Background: a robot's drive motor is held by screws in its front face only. When the robot is thrown and lands, the motor's free end must not swing.

Requirements, measured from the motor's axis, v toward the hull's saddle, u across, in mm:
- Motor case 25 across, 118 g.
- Saddle 6 wide, 38 from the motor's front face. It cradles the case from one side and ends in a flat at v = 2.
- That flat has M2.5 threads, 6 deep, at u = ±16.3.
- A landing on the bow pushes the motor away from the saddle with up to 400 N at this place.
- The motor must be held without play.
- Room: u ±20, as a screw boss of the hull stands beside the feet on one side, and to v = -18. Screws are driven from the -v side.
- Dry inside, up to 68 °C, and down to -40 °C.
- 600 pieces a year.

A U-shaped strap round the open side of the motor does the job with two screws. It is milled from 6061-T6, 6 mm wide to match the saddle.

The bore is 25, the motor's own size. The feet end at v = 1.5, so they stand 0.5 clear of the saddle's flat. Without that gap the screws could tighten on the hull and leave the motor loose.

The legs are 2.4 thick where they leave the feet. Each takes half of 400 N, which is 200 / (2.4 × 6) = 14 MPa of pull. The screws sit 3.6 outside the legs' middle, which adds 200 × 3.6 / (6 × 2.4² / 6) = 125 MPa of bending. Together that is 139 MPa, half of the 276 at which 6061-T6 yields, so a thin strap is enough. As the feet stand clear, the legs also carry the screws' whole clamping force. The screws are therefore set to 0.15 N m: that gives about 300 N each, which keeps the motor in the saddle against the 400 N and puts 208 MPa in the legs. Twice that torque would take them past yield. The crown is 2.3 thick and its outside corners are rounded.

The feet are 6.5 thick under the screw heads. An M2.5 × 12 screw then passes foot and gap and reaches 5 mm into the thread.

The part in FreeCAD (millimetres):

```python
"""Motor cap. Presses the motor into the hull's saddle; it stands 0.5 clear of it"""

import math
import FreeCAD as App
import Part
from FreeCAD import Vector

WHEELBASE = 183
AXLE_Y = WHEELBASE / 2
ROOM_Y = 62
SADDLE_W = 6
SADDLE_TOP = 19.5
WINDOW_Y = ROOM_Y - 0.5
CLAMP_BOLT_Z, CLAMP_SEAT_Y = 16.3, -68.5
MODULE = 0.8
PINION_TEETH = 25
GEAR_TEETH = 45
DRIVE_CENTRES = round(MODULE * (PINION_TEETH + GEAR_TEETH) / 2, 2)
MOTOR_Y = DRIVE_CENTRES - AXLE_Y
MOTOR_D = 25
AFT = Vector(0, 1, 0)


def outline(corners):
    """A face through corners (u, v), or (u, v, radius) where a corner is rounded."""
    points, spans = [Vector(c[0], c[1], 0) for c in corners], []
    for k, (corner, p) in enumerate(zip(corners, points)):
        if len(corner) == 2:
            spans.append([p])
            continue
        a, b = (points[k - 1] - p).normalize(), (points[(k + 1) % len(points)] - p).normalize()
        half = math.acos(a.dot(b)) / 2
        leg = corner[2] / math.tan(half)
        spans.append([p + a * leg, p + (a + b).normalize() * (corner[2] / math.sin(half) - corner[2]), p + b * leg])
    edges = []
    for span, following in zip(spans, spans[1:] + spans[:1]):
        if len(span) == 3:
            edges.append(Part.Arc(*span).toShape())
        if (following[0] - span[-1]).Length > 1e-6:
            edges.append(Part.LineSegment(span[-1], following[0]).toShape())
    return Part.Face(Part.Wire(edges))


def both_sides(half):
    """The corners of one side, followed by their mirror image."""
    return half + [(-c[0], *c[1:]) for c in reversed(half)]


r = MOTOR_D / 2
face = -WINDOW_Y - 0.5 - MOTOR_Y
ear = CLAMP_SEAT_Y - MOTOR_Y
bolt = CLAMP_BOLT_Z
half = SADDLE_TOP

profile = outline(both_sides([(half, face), (half, ear), (r + 1.4, ear), (r + 1.4, 4 - r, 8), (r - 6, -r - 2.3, 8)]))
profile.translate(Vector(0, 0, -SADDLE_W / 2))
strap = profile.extrude(Vector(0, 0, SADDLE_W))

# The motor's round seat, open towards the saddle
seat = Part.Wire([
    Part.Arc(Vector(-r, 0, 0), Vector(0, -r, 0), Vector(r, 0, 0)).toShape(),
    Part.LineSegment(Vector(r, 0, 0), Vector(r, face + 1, 0)).toShape(),
    Part.LineSegment(Vector(r, face + 1, 0), Vector(-r, face + 1, 0)).toShape(),
    Part.LineSegment(Vector(-r, face + 1, 0), Vector(-r, 0, 0)).toShape(),
])
motor = Part.Face(seat)
motor.translate(Vector(0, 0, -SADDLE_W / 2 - 1))
strap = strap.cut(motor.extrude(Vector(0, 0, SADDLE_W + 2)))

for s in (-1, 1):
    strap = strap.cut(Part.makeCylinder(1.35, face - ear + 2, Vector(s * bolt, ear - 1, 0), AFT))

result = strap
Part.show(result)
```
